Fat and water spilt behind a grill's lower hot plate must not reach the wiring below. This part is the roof over that wiring.

Positions in mm: x right from the middle, y back from the front of the base, z up from its underside.

1. The plate's rim, 259 wide, has its underside at z = 70 and its rear edge at y = 265.5. An M5 screw enters the plate from behind at (x 0, z 61). The plate reaches 250 °C.
2. The base's side walls have their inner faces at x = ±126.5.
3. Two hollow towers, x = ±54 to ±126.5, stand on this part at z = 53, from y = 265 back. Air must rise into them from below. Brackets inside them reach in to x = ±122.
4. The rear panel's inner face is at y = 336.5, its top at z = 53.
5. An M16 conduit fitting goes through at (30, 300).

Needed: 1,000 a year.

Spills come off the rear edge of the plate, so the part starts there. A lip 17 mm high rises from the deck to the underside of the rim, 1.5 mm inside its edge, and drips fall behind it. It is 252.6 mm wide, which leaves 0.2 mm to each side wall for a bead of silicone. The lip touches the plate, so this must be a high-temperature grade, rated for 250 °C in lasting use; common silicone fails near 200 °C.

Behind the lip the sheet lies flat at z = 53, level with the top of the rear panel, so liquid runs off over the back.

A full-width sheet would block the air to the towers. I cut it back to a strip that laps 5 mm under their inner walls, with short wings under their fronts. The wings end at x = ±121.5, clear of the brackets.

It is 1.5 mm stainless 304, laser cut with one fold, and welded to towers and rear panel. The holes are 16.3 mm for the conduit fitting and 6 mm in the lip for the plate's screw.

Spills cross the deck round the conduit fitting, and its M16 thread has 0.3 mm of play in the hole. Set dry, it would let liquid seep through on to the wiring. So the fitting is bedded in the lip's silicone under its hexagon before its nut is tightened. The hexagon, 19 mm across flats, overlaps the hole by at least 1.2 mm all round. The thread and the deck's underside are kept free of silicone, as the nut's bare contact there earths the fitting.

CAD program (CadQuery, mm):

```python
"""Deck. Roofs the wiring behind the lower plate. Its lip stands under the plate's rim from wall to wall, so spills run off between the towers."""

import cadquery as cq

T = 1.5  # thickness and inside radius of this sheet, the base's side walls, the towers and the rear panel
BAR_T = 3
RELIEF, SEAM = 0.5, 0.2  # gaps from the wings to the brackets, and from the lip to the side walls
FITTING_HOLE = 16.3
HALF, DEPTH, WALL_H = 128, 264, 70
BACK = 338  # outside of the rear panel
CONDUIT_AT = (30, 300)
TOWER_OUT = HALF - T
TOWER_IN = 54
DECK_Z = 53
DECK_LAP = 5
LUG_SCREW = 9
LUG_HOLE = 6

wing, root = TOWER_OUT - T - BAR_T - RELIEF, DEPTH + 2 * T
half = [
    (wing, root),
    (wing, root + DECK_LAP),
    (TOWER_IN + DECK_LAP, root + DECK_LAP),
    (TOWER_IN + DECK_LAP, BACK - T),
]


def lap_corners(x):
    """Selects the plate's upright edges at (-x, root + DECK_LAP) and (x, root + DECK_LAP)."""
    return lambda e: (
        abs(abs(e.Center().x) - x) < 0.01
        and abs(e.Center().y - root - DECK_LAP) < 0.01
    )


# the lip's ends are sealed to the side walls with silicone, which is left out
lip = (
    cq.Workplane("YZ")
    .polyline([
        (DEPTH - T, WALL_H),
        (DEPTH - T, DECK_Z - T),
        (root, DECK_Z - T),
        (root, DECK_Z),
        (DEPTH, DECK_Z),
        (DEPTH, WALL_H),
    ])
    .close()
    .extrude(TOWER_OUT - SEAM, both=True)
    .edges(cq.selectors.NearestToPointSelector((0, DEPTH, DECK_Z)))
    .fillet(T)
    .edges(cq.selectors.NearestToPointSelector((0, DEPTH - T, DECK_Z - T)))
    .fillet(2 * T)
)

# it laps under the towers' fronts and inner walls
plate = (
    cq.Workplane("XY", origin=(0, 0, DECK_Z))
    .polyline(half + [(-x, y) for x, y in half[::-1]])
    .close()
    .extrude(-T)
    .edges("|Z")
    .filter(lap_corners(wing))
    .fillet(2)
    .edges("|Z")
    .filter(lap_corners(TOWER_IN + DECK_LAP))
    .fillet(4)
)

# the fitting is bedded in silicone under its hexagon, which is left out
fitting_hole = (
    cq.Workplane("XY", origin=(0, 0, DECK_Z))
    .center(*CONDUIT_AT)
    .circle(FITTING_HOLE / 2)
    .extrude(-T)
)

# the plate's rear screw is driven from outside
lug_hole = (
    cq.Workplane("XZ", origin=(0, DEPTH, 0))
    .center(0, WALL_H - LUG_SCREW)
    .circle(LUG_HOLE / 2)
    .extrude(T)
)

result = lip.union(plate).cut(fitting_hole).cut(lug_hole)
```
